The rear end of a servo motor holds a brake and an encoder that need a removable, splash-proof cover. Distances run back from the cover's joint face.
- The body's rear face lies 1.2 mm ahead, with a 1.5 mm gasket between. It has a 67 mm bore, 1.5 mm deep, with a flat floor.
- Four M3 threads in the body at (35, -21.5) and every quarter turn, seen from the front with x to the right and y up.
- Inside: a 58 mm brake to 16 mm, its screw heads, within 58 mm across, to 19 mm, its plug, within 55 mm across, to 20 mm, a loop of wires 50 mm across to 25 mm, and a 38 mm encoder to 37 mm.
- A lead leaves upward at 17.8 mm through an M12 × 1.5 gland with 5.5 mm of thread, 18.6 mm over its corners.
- M5 mounting screws with 10 mm washers pass the corners, on a 90 mm circle.
- Room: 55 mm behind the joint.
- IP64; 20,000 a year.

The contents get narrower toward the rear, so the cover does too: a square joint, a 68 mm barrel and a 47 mm cap, 40.8 mm deep in all. That shape draws straight from a die, so I cast it in A380 with 2.5 mm at the end wall.

The lip is turned to 66.9 mm and 2.7 mm long. It bottoms in the body and holds the gap at 1.2 mm, so the gasket is squeezed by 20% whatever the screw torque.

At the gland the barrel wall is only about 3 mm. A flat pad at 37.5 mm from the axis brings it to nearly 7 mm, enough for all 5.5 mm of thread.

Sunk seats put the screw heads 4 mm behind the joint. An M3 × 12 screw then reaches 12 - 4 - 1.2 = 6.8 mm into the body. The corners are relieved for the mounting screws, and the thick sides are cored from the joint face.

The part in build123d (millimetres):

```python
"""Encoder cover. z = 0 is the joint face; z runs forward, into the body, so all of the cover but its lip lies at negative z, and y is up.

BODY_L and the names in Z_ count from the mounting face at the motor's front.
"""

from build123d import *

FRAME = 80
HALF = FRAME / 2
FLAT = 53                       # width of each side, between the relieved corners
RELIEF_R, LOBE_R = 5.3, 3       # each relief clears an M5 mounting screw with its 10 mm washer (ISO 7089)
STOCK = 0.6                     # left on the castings for machining
DRAFT_OUT, DRAFT_IN, CAST_R = 1.5, 3.5, 0.6
LEAD_IN = 0.5
FLANGE_T, HOUSING_L, SHIELD_T, GASKET_GAP = 14, 75, 11, 1.2
BODY_L = 142
Z_HOUSING = -FLANGE_T
Z_SHIELD = Z_HOUSING - HOUSING_L
Z_COVER = Z_SHIELD - SHIELD_T - GASKET_GAP
LOBE_CORE = 4.6
LIP_D, LIP_SEAT, BRAKE_D = 67, 1.5, 58
COVER_AT = (35, -21.5)          # the first of four cover screws
COVER_SQUARE, BARREL_D, BARREL_L, COVER_WALL = 11.75, 68, 28.75, 2.5
CAP_D = 47                      # the cap over the encoder
COVER_L = BODY_L + Z_COVER
COVER_SEAT, COVER_CORE, COVER_POCKET_AT = -4, -8.5, (34, 21.6)
Z_GLAND, GLAND_PAD, GLAND_PAD_D = -119, 37.5, 20
ENCODER_THREAD = 12


def pinwheel(at):
    """Four places, a quarter turn apart."""
    x, y = at
    return [(x, y), (-y, x), (-x, -y), (y, -x)]


COVER_SCREWS = pinwheel(COVER_AT)


def outline(points, plane=Plane.XY):
    """A closed sketch through the points; a third number rounds that corner."""
    with BuildSketch(plane) as sketch:
        Polygon(*[p[:2] for p in points], align=None)
        for p in points:
            if len(p) == 3:
                fillet(sketch.vertices().sort_by_distance((*p[:2], 0))[0], p[2])
    return sketch.sketch


def section(profile):
    return outline(profile, Plane.XZ)


def frame_outline(z=0, inset=0):
    """The square with relieved corners that body, gasket and cover share."""
    with BuildSketch(Plane.XY.offset(z)) as sketch:
        Rectangle(FRAME - 2 * inset, FLAT - 2 * inset)
        Rectangle(FLAT - 2 * inset, FRAME - 2 * inset)
        fillet([v for v in sketch.vertices() if max(abs(v.X), abs(v.Y)) > HALF - inset - 0.1], LOBE_R - inset)
        fillet([v for v in sketch.vertices() if abs(abs(v.X) - abs(v.Y)) < 0.1], RELIEF_R + inset)
    return sketch.sketch


SWING = 60      # clears the cover's corners
LIP_L, LIP_R = GASKET_GAP + LIP_SEAT, (LIP_D - 0.1) / 2     # the lip bottoms in the body, and so sets the gasket's squeeze
COVER_LIP = [(LIP_R - LEAD_IN, LIP_L), (LIP_R, LIP_L - LEAD_IN), (LIP_R, 0), (SWING, 0)]
COVER_GLAND = Z_GLAND - Z_COVER


def cover_casting():
    barrel, cap, room = BARREL_D / 2, CAP_D / 2, BRAKE_D / 2 + 1.5
    with BuildPart() as casting:
        extrude(frame_outline(STOCK), -COVER_SQUARE - STOCK, taper=DRAFT_OUT)
        revolve(section([(0, LIP_L + STOCK), (LIP_R + 0.4, LIP_L + STOCK), (LIP_R + 0.6, STOCK, CAST_R), (barrel + 1.5, STOCK), (barrel + 1.5, -COVER_SQUARE), (barrel, -COVER_SQUARE, CAST_R),
                         (barrel - 0.4, -BARREL_L, 2), (cap + 0.3, -BARREL_L, 1), (cap, -COVER_L, 2), (0, -COVER_L)]), Axis.Z)
        # pad for the gland
        with BuildSketch(Plane.XY.offset(1 - COVER_SQUARE)):
            with Locations((0, GLAND_PAD + STOCK)):
                RectangleRounded(GLAND_PAD_D - 1, 12, 2.5, align=(Align.CENTER, Align.MAX))
        extrude(amount=COVER_GLAND - GLAND_PAD_D / 2 + COVER_SQUARE, taper=DRAFT_OUT)
        revolve(section([(0, LIP_L + 1), (room + 1, LIP_L + 1), (room, COVER_WALL - BARREL_L, 1), (cap - COVER_WALL + 0.4, COVER_WALL - BARREL_L, 2),
                         (cap - COVER_WALL - 0.2, COVER_WALL - COVER_L, 1), (0, COVER_WALL - COVER_L)]), Axis.Z, mode=Mode.SUBTRACT)
        # sunk seats for the cover's screws, and cored pockets in the other four lobes
        with Locations(*[(x, y, COVER_SEAT) for x, y in COVER_SCREWS]):
            Cone(3.35, 2.85, COVER_SQUARE + COVER_SEAT, align=(Align.CENTER, Align.CENTER, Align.MAX), mode=Mode.SUBTRACT)
        with Locations(*[(x, y, STOCK) for x, y in pinwheel(COVER_POCKET_AT)]):
            Cone(2.6, 3.2, STOCK - COVER_CORE, align=(Align.CENTER, Align.CENTER, Align.MAX), mode=Mode.SUBTRACT)
        for angle in (0, 90, 180, 270):                     # each side is cored from the gasket's face, less deep under the gland
            with BuildSketch(Plane.XY.offset(STOCK)):
                with PolarLocations(HALF - 3.8, 1, angle):
                    SlotOverall(FLAT - 21, 3, rotation=90)
            extrude(amount=-LOBE_CORE if angle == 90 else COVER_CORE - STOCK, taper=DRAFT_IN + 0.5, mode=Mode.SUBTRACT)
            fillet(casting.edges(Select.LAST).group_by(Axis.Z)[0], CAST_R)
    return casting.part


pad = Plane((0, GLAND_PAD, COVER_GLAND), x_dir=(1, 0, 0), z_dir=(0, 1, 0))
with BuildPart() as cover:
    add(cover_casting())
    revolve(section([(0, LIP_L), *COVER_LIP, (SWING, LIP_L + 2), (0, LIP_L + 2)]), Axis.Z, mode=Mode.SUBTRACT)
    with BuildSketch(pad):
        Circle(GLAND_PAD_D / 2 + 2)
    extrude(amount=HALF - GLAND_PAD + 1, mode=Mode.SUBTRACT)
    with BuildSketch(pad):
        Circle(ENCODER_THREAD / 2)
    extrude(amount=-10, mode=Mode.SUBTRACT)
    with Locations(*COVER_SCREWS):
        Hole(3.4 / 2)

result = cover.part
```
